A removable top is wanted, 2,000 a year, for a rotary evaporator's drive head, to keep fingers, spills and ethanol wipes off a belt and a 24 V motor. It closes on a lower half in the plane of the glass and pivot axes; from their crossing, with x toward the flask and y toward the pivot, that half's edge spans x ±41 mm from y −50 mm, then an 80 mm neck, then x −128 to 57 mm between y 84 and 174 mm, and its screws come up at (2, −41), (−108, 126) and (40, 150) mm. Through the walls pass a still 64 mm flange at x −41 mm, a turning 30 mm hub at x 41 mm and a still 44 mm pivot collar at y 174 mm; inside, parts rise 42 mm above the seam at the flange and 30 mm at the belt.

Shape and yearly number both suit injection moulding, and the flame-retardant PC-ABS suits a cover over a motor. The wall is 2.5 mm throughout, but for one spot over a screw hole. The mould parts at the seam, and the flat ends lean in by 1° so that the cover draws off.

Over the glass axis the cover is a barrel of 50 mm radius, stepped down to 48 mm at the flange's end. It clears the parts that rise 42 mm there by at least 3.5 mm. Over the motor it widens into a pod.

The openings are half rounds. They clear flange and pivot collar by 0.5 mm, as these stand still in the cover, and the turning hub by 2 mm. Toward the seam they flare by 3°, because there the mould's steel shuts on steel.

Three bosses take 3.5 mm tapping screws from below, so the top has no screw holes for a spill to enter. Their 2.95 mm holes run up about to the skin. The one at (2, −41) mm, 24 mm deep, cuts into it and leaves only 1.4 mm; it should be 21.5 mm deep, which leaves the full 2.5 mm and is still ample for the screw. The holes keep the bosses' walls under 3 mm, so that they sink the outside less than solid bosses would. But at the root these walls are 2.5 to 2.7 mm thick, as much as the wall they stand on, where about 60 % of it is usual, so sink marks over the bosses are to be expected.

The model, in build123d:

```python
"""Upper cover."""

from functools import cache
from math import acos, cos, degrees, radians, sin, tan
from build123d import *

WALL = 3
CORNER_R, ROOT_R, SHUT_OFF = WALL / 2, WALL / 4, 3  # mouldings: radii between walls and at ribs and bosses, and the lean where steel shuts on steel
PIVOT_D = 40
PIVOT_Y = 168
CLAMP_Y = 184
CLAMP_L = 54
PIVOT_END = CLAMP_Y + CLAMP_L + 0.4
BARREL_R, BARREL_HALF, NECK_R, POD_Y, COVER_WALL = 50, 41, 40, (84, 128, 174), 2.5
BARREL_STEP, NECK_BLEND = (48, -35), 4
COVER_SCREWS = [(2, -41), (-108, 126), (40, 150)]
HUB_D = 30
UNION_THREAD = 64
TO_X = Rot(Y=90)
TO_Y = Rot(X=-90)
FROM_Y = Rot(X=90)
HERE, CUT, KEEP = Location(), Mode.SUBTRACT, Mode.INTERSECT


def outline(points):
    """A face through points (x, y). Two more numbers: reached by an arc through them. One more: the corner's radius."""
    with BuildSketch() as sketch:
        with BuildLine():
            for a, b in zip(points[-1:] + points, points):
                if len(b) > 3:
                    ThreePointArc(a[:2], b[2:4], b[:2])
                else:
                    Line(a[:2], b[:2])
        make_face()
        for p in points:
            if len(p) % 2:
                fillet(sketch.vertices().sort_by_distance((*p[:2], 0))[0], p[-1])
    return sketch.face()


def turned(points, at=HERE, mode=Mode.ADD):
    """Revolves a section of (radius, height)."""
    add(at * Solid.revolve(Plane.XZ * outline(points), 360, Axis.Z), mode=mode)


def filled(profile):
    """A profile closed to its axis."""
    return [(0, profile[0][1])] * bool(profile[0][0]) + profile + [(0, profile[-1][1])] * bool(profile[-1][0])


def rod(d, start, end, at=HERE, mode=Mode.ADD, draft=0):
    """A round boss or hole, d across at its start and narrowing by the draft."""
    turned([(0, start), (d / 2, start), (d / 2 - abs(end - start) * tan(radians(draft)), end), (0, end)], at, mode)


def prism(face, start, end, at=HERE, mode=Mode.ADD, draft=0):
    """Extrudes a face from one height to another, narrowing by the draft."""
    way = (0, 0, abs(end - start))
    solid = Solid.extrude_taper(face, way, draft) if draft else Solid.extrude(face, way)
    add(at * Pos(Z=start) * (solid if end > start else solid.mirror(Plane.XY)), mode=mode)


def polar(r, angle):
    return r * cos(radians(angle)), r * sin(radians(angle))


def egg(r0, r1, span):
    """The hull of a circle at the origin and another further along x."""
    angle = degrees(acos((r0 - r1) / span))
    (x0, y0), (x1, y1) = polar(r0, angle), polar(r1, angle)
    return outline([(x0, y0), (x0, -y0, -r0, 0), (span + x1, -y1), (span + x1, y1, span + r1, 0)])


def facing(part, way):
    """The edges of the largest flat face that looks that way."""
    return max((f for f in part.faces().filter_by(GeomType.PLANE) if f.normal_at().dot(Vector(way)) > 0.9), key=lambda f: f.area).edges()


def meeting(part, *bodies):
    """The edges that lie on the skins of all these bodies."""
    skins = [Compound(body.shells()) for body in bodies]
    return [e for e in part.edges() if all(skin.distance_to(e @ 0.5) < 0.01 for skin in skins)]


PIVOT_SHAPE = [(PIVOT_D / 2 - 1, PIVOT_END), (PIVOT_D / 2 - 0.03, PIVOT_END - 1), (PIVOT_D / 2 - 0.03, CLAMP_Y + 3),
               (PIVOT_D / 2 - 0.5, CLAMP_Y + 3), (PIVOT_D / 2 - 0.5, CLAMP_Y), (22, CLAMP_Y), (22, PIVOT_Y)]


@cache
def head_body(inset):
    """Barrel, neck and motor pod; the flat ends lean in toward +z for draft."""
    with BuildPart() as barrel:
        r, band, step = BARREL_R - inset, BARREL_STEP[0] - inset, BARREL_STEP[1] + 0.7 * inset
        turned(filled([(band, -50), (band, step, 1.2), (r, step + 1, 1.2), (r, 50)]), TO_X)
        for side in (1, -1):
            split(bisect_by=Plane(Pos(side * (BARREL_HALF - inset), 0) * Rot(Y=side * 89)), keep=Keep.BOTTOM)
        fillet(facing(barrel, (1, 0, 0)) + facing(barrel, (-1, 0, 0)), 4 - inset)
    with BuildPart() as p:
        loft([Pos(-3, y) * Rot(X=90 + lean) * Rot(Z=180) * egg(60 - less - inset, 43 - less - inset, 82)
              for y, less, lean in zip((POD_Y[0] + inset, POD_Y[1], POD_Y[2] - inset), (3, 0, 4), (-1, 0, 1))])
        fillet(facing(p, (0, -1, 0)) + facing(p, (0, 1, 0)), 7 - inset)
        rod(2 * (NECK_R - inset), 28, POD_Y[0] + 10, Rot(Y=90) * TO_Y)
        fillet(facing(p, (0, -1, 0)).sort_by_distance((0, POD_Y[0], 0))[0], NECK_BLEND + inset)
        neck = p.part
        add(barrel.part)
        if not inset:
            fillet(meeting(p, neck, barrel.part), CORNER_R)
    return p.part


@cache
def cover_openings():
    """Half rounds for flange, hub and pivot, which flare toward the seam."""
    with BuildPart() as p:
        for r, wall, angle in ((UNION_THREAD / 2 + 0.5, BARREL_HALF, -90), (HUB_D / 2 + 2, BARREL_HALF, 90), (PIVOT_SHAPE[-1][0] + 0.5, POD_Y[2], 180)):
            (x, z), foot, at = polar(r, SHUT_OFF), r / cos(radians(SHUT_OFF)), Rot(Z=angle) * FROM_Y * Pos(Z=wall)
            prism(outline([(foot, 0), (x, z), (-x, z, 0, r), (-foot, 0)]), -5, 5, at)
            rod(3 * r, 3, 10, at * Rot(X=-SHUT_OFF), CUT)
    return p.part


def cover_shell(boss):
    with BuildPart() as bosses:
        with Locations(*COVER_SCREWS):
            rod(boss + 1.2, 57, 0, draft=0.6)
        add(head_body(COVER_WALL / 2), mode=KEEP)
    with BuildPart() as p:
        add(head_body(0))
        add(head_body(COVER_WALL), mode=CUT)
        split(bisect_by=Plane.XY)
        add(bosses.part)
        fillet(meeting(p, bosses.part, head_body(COVER_WALL)), ROOT_R)
        add(cover_openings(), mode=CUT)
    return p.part


with BuildPart() as p:
    add(cover_shell(7))
    for at, deep in zip(COVER_SCREWS, (24, 32.5, 35.5)):
        rod(4.2, 0, 3, Pos(at), CUT)
        rod(2.95, 3, deep, Pos(at), CUT, 0.5)

result = p.part
```
